Behind the bumper of a robot vacuum sit infrared senders and receivers that must see out without being seen. This part closes their opening, a round-ended slot 72.2 × 9.2 mm in an upright wall 2.5 mm thick, 157 mm in outer radius at the slot and drafted 1° inward towards its top, and carries their circuit board, 31 × 14 mm, which has two 2.5 mm holes 12 mm to each side of the slot's centre and its front face 8.6 mm behind the wall's outer face, with a black light shade 32 mm wide between the board and this part. The wall takes knocks from furniture at up to 0.3 m/s with a robot of 2.5 kg behind it; 60,000 are needed a year.

Infrared has to pass and visible light should not, so I use polycarbonate dyed dark but clear to infrared. It also stands knocks better than acrylic would.

The pane fills the slot with 0.1 mm of play all round and follows the wall's curve. Its face lies 0.1 mm back, so furniture meets the bumper first. A flange reaches 2.4 mm beyond the slot on the inside. It gives a face for bonding and keeps the pane from coming out forwards. A blow on the pane itself loads the bond alone.

Two bosses grow from the back at ±12 mm and hold the board directly, so sensors and window keep their distance. Their holes for 2.2 mm screws stop about 2.2 mm short of the outer face, and no screw shows.

The piece is injection moulded, parted along the back of the flange, with the bosses drafted towards the board.

CAD program (CadQuery, mm):

```python
"""Front window. The origin lies on the axis of the wall's curve, 50 below the slot's centre; x points out through the window, z up."""

import math
import cadquery as cq

RADIUS = 157.5
DRAFT = 1
SEAM_Z = 21
SMALL = 2.2
BUMPER_WALL = 2.5
WINDOW_Z = 50
WINDOW_H = 9
FRONT_WINDOW = 72
EYE_R = 148.4
EYE_SCREW = 12
SIDES = (-1, 1)


def lean(height, draft=DRAFT):
    return height * math.tan(math.radians(draft))


def turn(side, *profile):
    """A profile of (x, r) revolved about the axis of the eye's screw on one side."""
    return (
        cq.Workplane("XY", origin=(0, side * EYE_SCREW, WINDOW_Z))
        .polyline(profile)
        .close()
        .revolve(360, (0, 0), (1, 0))
    )


def bore(side, d, mouth, end, lead=0.3, draft=0):
    """A hole from mouth to end with a lead-in chamfer."""
    return turn(
        side,
        (mouth, 0),
        (mouth, d / 2 + lead),
        (mouth + lead, d / 2),
        (end, d / 2 - lean(end - mouth, draft)),
        (end, 0),
    )


def boss(side, screw, root, top):
    r = 2.1 * screw / 2
    return turn(side, (top, 0), (top, r), (root, r + lean(root - top, 0.6)), (root, 0))


def pilot(side, screw, mouth, end):
    return bore(side, round(0.82 * screw, 1), mouth, end, draft=0.55)


def wall_r(z):
    return RADIUS - lean(z - SEAM_Z)


def window_prism(length, grow, start=140, end=165):
    return (
        cq.Workplane("YZ", origin=(start, 0, WINDOW_Z))
        .slot2D(length + 2 * grow, WINDOW_H + 2 * grow)
        .extrude(end - start)
    )


def wall_band(outer, inner):
    """The bumper's wall near the windows, between two depths under its face."""
    low, high = WINDOW_Z - 12, WINDOW_Z + 12
    return (
        cq.Workplane("XZ")
        .polyline([
            (wall_r(low) - inner, low),
            (wall_r(low) - outer, low),
            (wall_r(high) - outer, high),
            (wall_r(high) - inner, high),
        ])
        .close()
        .revolve(80, (0, 0), (0, 1))
        .rotate((0, 0, 0), (0, 0, 1), -40)
    )


length = FRONT_WINDOW

pane = wall_band(0.1, BUMPER_WALL + 0.5).intersect(window_prism(length, 0))
pane = pane.union(wall_band(BUMPER_WALL + 0.03, BUMPER_WALL + 1.3).intersect(window_prism(length, 2.5)))
for s in SIDES:
    pane = pane.union(boss(s, SMALL, 154, EYE_R))
    pane = pane.cut(pilot(s, SMALL, EYE_R, EYE_R + 5.8))

result = pane
```
